A service window in a robot's forearm needs a lid. The forearm is a tube 127 mm across. A flat is milled into it 44 mm from the tube's axis, 125 mm long and open at both sides. In its middle is a window, 80 mm along the tube and 44 across. Four M4 threads, 8.5 mm deep, lie on a rectangle of 100 × 64 mm round the same centre.

A rubber gasket lies between, pressed to 0.8 mm. The lid should restore the tube's round outside, with no screw heads to catch a sleeve, because people work right beside the arm. It will be knocked and hosed down, and the joint must reach IP67. A harness lies just inside the window, so leave it some room. 400 are needed each year.

To fill out the tube, the lid has to be 18.7 mm high in the middle and under 3 mm at its long edges. That is a solid, curved shape, and it has to take knocks. I sand-cast it in A356, face the underside, mill both ends to length, drill it, tumble the edges and paint it.

It is 124 × 84 mm, half a millimetre short of the recess at each end. As-cast ends can't hold that gap: a sand casting this long can come out 1 mm over, and paint adds about 0.1 mm at each end, which makes 125.2 mm for a recess of 125. So the pattern is 2.5 mm longer at each end, and both ends are milled back to 124 mm. The inside is hollowed to leave 4 mm under the crown, which saves weight and gives the harness room. The hollow is only about 48 mm wide, so a broad flat land stays along both long sides for the gasket, and the screws stand in solid metal.

The screw heads sit in counterbores 4 mm above the joint face. At 32 mm from the centre line the lid is about 10 mm high, so an M4 head, with its top at 8 mm, lies about 2 mm below the surface at its middle and about flush at its outer edge. An M4 × 12 then has 7.2 mm of thread in the forearm.

The part in build123d (millimetres):

```python
"""Forearm cover. z = 0 is its underside, 44.8 mm from the tube's axis; x runs along the tube.
FORE_COVER is another cover of the arm; only the diameter of its counterbores is used here."""

from types import SimpleNamespace
from build123d import *

FOREARM = 475
STOCK = 2.5
CLEAR = {2.5: 2.9, 3: 3.4, 4: 4.5, 5: 5.5, 6: 6.6, 8: 9, 16: 18}
FORE_TUBE = 127
HATCH_X = 44
HATCH = (124, 84)
HATCH_SCREWS = (100, 64)
HATCH_SEAT = 4
HATCH_WINDOW = (80, 44)
GASKET_GAP = 0.8
COVER_WALL = 4


def cover(name, x, z, slant, radii, rows, angles, m, lean=0, bulge=0, run_out=1):
    """radii: the rim, from +x round to -x; rows: height, half length, half width; angles: the screws on one side; bulge: toward -y;
    run_out: how far the inside runs on below the outside."""
    return SimpleNamespace(name=name, at=Location((x, 0, z), (0, slant, 0)), slant=slant, radii=radii, rows=rows, lean=lean, bulge=bulge, run_out=run_out, m=m,
                           angles=sorted({a % 360 for b in angles for a in (b, -b)}), inset=8.5,
                           seat=10 if m == 5 else 4, scoop=14.29 if m == 5 else 7.94, notch=8 if m == 5 else 0, screw=20 if m == 5 else 12)


FORE_COVER = cover("Wrist hub", -41, -FOREARM, -105, [83, 81, 80, 79, 79, 78, 78, 78, 79, 79, 80, 81, 81],
                   [(0, 81, 78), (7, 78, 75), (12, 69, 66), (17, 46, 45), (20, 24, 23), (21, 6, 6)], (30, 90, 150), 4, run_out=0.2)


def rod(d, start, end):
    start, end = Vector(start), Vector(end)
    return Solid.make_cylinder(d / 2, (end - start).length, Plane(start, z_dir=end - start))


def beyond(at, offset=0, size=420):
    """All that lies above the plane of at."""
    return at * Solid.make_box(size, size, size / 2, Plane((-size / 2, -size / 2, offset)))


def holes(places, d, z0, z1, at=Location()):
    add([at * rod(d, (x, y, z0), (x, y, z1)) for x, y in places], mode=Mode.SUBTRACT)


HATCH_HOLES = [(x * HATCH_SCREWS[0] / 2, y * HATCH_SCREWS[1] / 2) for x in (-1, 1) for y in (-1, 1)]


def hatch_body(length, width, low, draft, d):
    """A block on the hatch's face, rounded off by the forearm's tube."""
    axis = -HATCH_X - GASKET_GAP
    with BuildPart() as body:
        with BuildSketch(Plane.XY.offset(low)):
            RectangleRounded(length, width, 10)
        extrude(amount=25, taper=draft)
        add(rod(d, (-length, 0, axis), (length, 0, axis)).rotate(Axis((0, 0, axis), (1, 0, 0)), 180), mode=Mode.INTERSECT)
    return body.part


def hatch_skin():
    return hatch_body(HATCH[0] + 2 * STOCK, HATCH[1], -STOCK, 1.2, FORE_TUBE)


def hatch_room():
    return hatch_body(HATCH[0] - 14, HATCH_WINDOW[1] + 4, -STOCK - 1, 3, FORE_TUBE - 2 * COVER_WALL)


with BuildPart() as lid:
    add(hatch_skin())
    add(hatch_room(), mode=Mode.SUBTRACT)
    add(beyond(Rot(180, 0, 0)), mode=Mode.SUBTRACT)
    for k in (-1, 1):  # both ends are milled to length
        add(beyond(Location((k * HATCH[0] / 2, 0, 0), (0, k * 90, 0))), mode=Mode.SUBTRACT)
    holes(HATCH_HOLES, CLEAR[4], -1, HATCH_SEAT + 1)
    holes(HATCH_HOLES, FORE_COVER.scoop, HATCH_SEAT, 30)

result = lid.part
```
